- Job: in a small battery toy, take the drive from a lengthwise motor to axes that run crosswise, 3:1 slower, and pass it on 3:1 slower again.
- Datum: the gear's axle, with 0 where the motor's axis crosses it at right angles.
- Axle: fixed steel, 2 mm, between posts whose faces stand at −5.1 and +12.3.
- Motor pinion: module 0.5, 9 teeth, 5.75 across the tips and 3.5 at the roots. It lies 4 to 9 mm from the axle's axis; the motor shaft ends 2.7 from it.
- Driven wheels: module 0.5, 20°, both at 9.35 mm centre distance. One has 27 teeth, is 15 mm across and slides between +4.7 and +10.5. The other has 28 teeth, from +11.1 to +12.1.
- The driven wheels' shaft is 2.5 mm thick. It also carries a pinion, 5.75 across, that slides between −7.3 and +1.5.
- Motor: 2,900 rpm, 0.59 mN·m running, 3.5 stalled.
- Greased, indoors; 200,000 a year.

Two ratios meet on one axle, so I make crown, pinion and hub a single acetal moulding that runs on the steel axle in a 2.1 mm bore. There is no press fit to slip. Stalled, the crown carries 3 × 3.5 = 10.5 mN·m, only 1.5 N at a radius of 7 mm.

Twenty-seven crown teeth give 3:1. They stand 1.2 mm high between radii of 6.35 and 7.55, and their flanks lie flatter toward the rim, as a crown tooth needs. The disc is 15.4 mm across, which clears the neighbouring shaft by 0.4. It ends at +4.2, 0.5 short of the sliding wheel. On the other side the crown's teeth end at +1.95, and pass the sliding pinion by 0.45.

The 9-tooth pinion runs from +4.2 to +12.2, so it covers the sliding wheel over its whole stroke and the fixed one too. Its roots leave 0.7 mm of wall over the bore.

The hub continues to −5, past the end of the motor shaft with 0.5 mm to spare. That makes a bearing 17.2 mm long, which keeps the crown square to its pinion.

CAD program (build123d, mm):

```python
"""Crown gear. Its axle lies along Z, with 0 on the motor's axis; the names in _Y are places along it."""

import math
from build123d import *

MODULE, PRESSURE_ANGLE, BACKLASH = 0.5, 20, 0.1
PINION_TEETH = 9
CROWN_TEETH = 27
PINION_SHIFT = 0.4
PINION_ADDENDUM, WHEEL_ADDENDUM, PINION_DEDENDUM, WHEEL_DEDENDUM = 0.85, 1.2, 1.4, 1.25  # in modules
RUN_BORE = 2.1
HUB_D = 4.2
CROWN_HUB_Y, CROWN_TIP_Y, CROWN_DISC, CROWN_PINION_Y = -5, 1.95, (3.15, 4.2), 12.2
CROWN_FLANKS = ((6.4, 0.42, 0.17), (7.6, 0.68, 0.07))  # at each end of its teeth: radius, half thickness at the root and at the tip
DRAFT = 1
RIB_DRAFT = 0.6
UP = (Align.CENTER, Align.CENTER, Align.MIN)


def swept(outline, plane, amount):
    return Part([Solid.extrude(plane * face, plane.z_dir * amount) for face in outline.faces()])


def post(at, root, tip, d, draft=DRAFT):
    """A round post along Y at (x, z), from y = root to y = tip, where it is d across."""
    plane, length = Plane((at[0], root, at[1]), z_dir=(0, tip - root, 0)), abs(tip - root)
    if not draft:
        return Solid.make_cylinder(d / 2, length, plane)
    return Solid.make_cone(d / 2 + length * math.tan(math.radians(draft)), d / 2, length, plane)


def toothed(teeth, shift, thick=1.0):
    """The outline of an involute wheel, with a tooth on +X; thick: the part of a tooth that is left at a pointed end."""
    pitch, angle = MODULE * teeth / 2, math.radians(PRESSURE_ANGLE)
    addendum, dedendum = (PINION_ADDENDUM, PINION_DEDENDUM) if teeth == PINION_TEETH else (WHEEL_ADDENDUM, WHEEL_DEDENDUM)
    base, root, tip = pitch * math.cos(angle), pitch + MODULE * (shift - dedendum), pitch + MODULE * (shift + addendum + thick - 1)

    def half_tooth(r):
        rolled = math.acos(min(base / r, 1))
        return thick * ((math.pi / 2 + 2 * shift * math.tan(angle) - BACKLASH / MODULE / 2) / teeth + math.tan(angle) - angle - math.tan(rolled) + rolled)

    def at(r, k, side):
        a = 2 * math.pi * k / teeth + side * half_tooth(r)
        return r * math.cos(a), r * math.sin(a)

    low = base if base > root + 0.1 else root
    edges = []
    for k in range(teeth):
        for side in (-1, 1):
            edges.append(Edge.make_three_point_arc(at(low, k, side), at(0.6 * low + 0.4 * tip, k, side), at(tip, k, side)))
            if low > root:
                edges.append(Edge.make_line(at(root, k, side), at(low, k, side)))
        edges += [Edge.make_line(at(tip, k, -1), at(tip, k, 1)), Edge.make_line(at(root, k, 1), at(root, k + 1, -1))]
    return Face(Wire(edges))


def teeth_between(teeth, shift, z0, z1):
    return swept(toothed(teeth, shift), Plane.XY.offset(z0), z1 - z0)


def hub(root, tip, d=HUB_D, draft=RIB_DRAFT):
    """A drafted hub along Z."""
    return Rot(90, 0, 0) * post((0, 0), root, tip, d, draft)


def axle_hole(z0, z1, d, blind=False):
    """A bore along Z with a lead-in at each open end."""
    r, lead = d / 2, 0.2
    outline = [(0, z0), (r + lead, z0), (r, z0 + lead), *([(r, z1)] if blind else [(r, z1 - lead), (r + lead, z1)]), (0, z1)]
    return Solid.revolve(Face(Wire.make_polygon([(x, 0, z) for x, z in outline])), 360, Axis.Z)


with BuildPart() as gear:
    with Locations((0, 0, CROWN_DISC[0])):
        Cylinder(CROWN_FLANKS[1][0] + 0.1, CROWN_DISC[1] - CROWN_DISC[0], align=UP)
    with BuildPart(mode=Mode.PRIVATE) as tooth:  # its flanks lie flatter toward the rim
        for r, at_root, at_tip in CROWN_FLANKS:
            with BuildSketch(Plane.YZ.offset(r - 0.05)):
                Polygon((-at_tip, CROWN_TIP_Y), (at_tip, CROWN_TIP_Y), (at_root, CROWN_DISC[0]), (-at_root, CROWN_DISC[0]), align=None)
        loft(ruled=True)
    with PolarLocations(0, CROWN_TEETH):
        add(tooth.part)
    add(teeth_between(PINION_TEETH, PINION_SHIFT, CROWN_DISC[1], CROWN_PINION_Y))
    add(hub(CROWN_DISC[0], CROWN_HUB_Y))
    add(axle_hole(CROWN_HUB_Y, CROWN_PINION_Y, RUN_BORE), mode=Mode.SUBTRACT)

result = gear.part
```
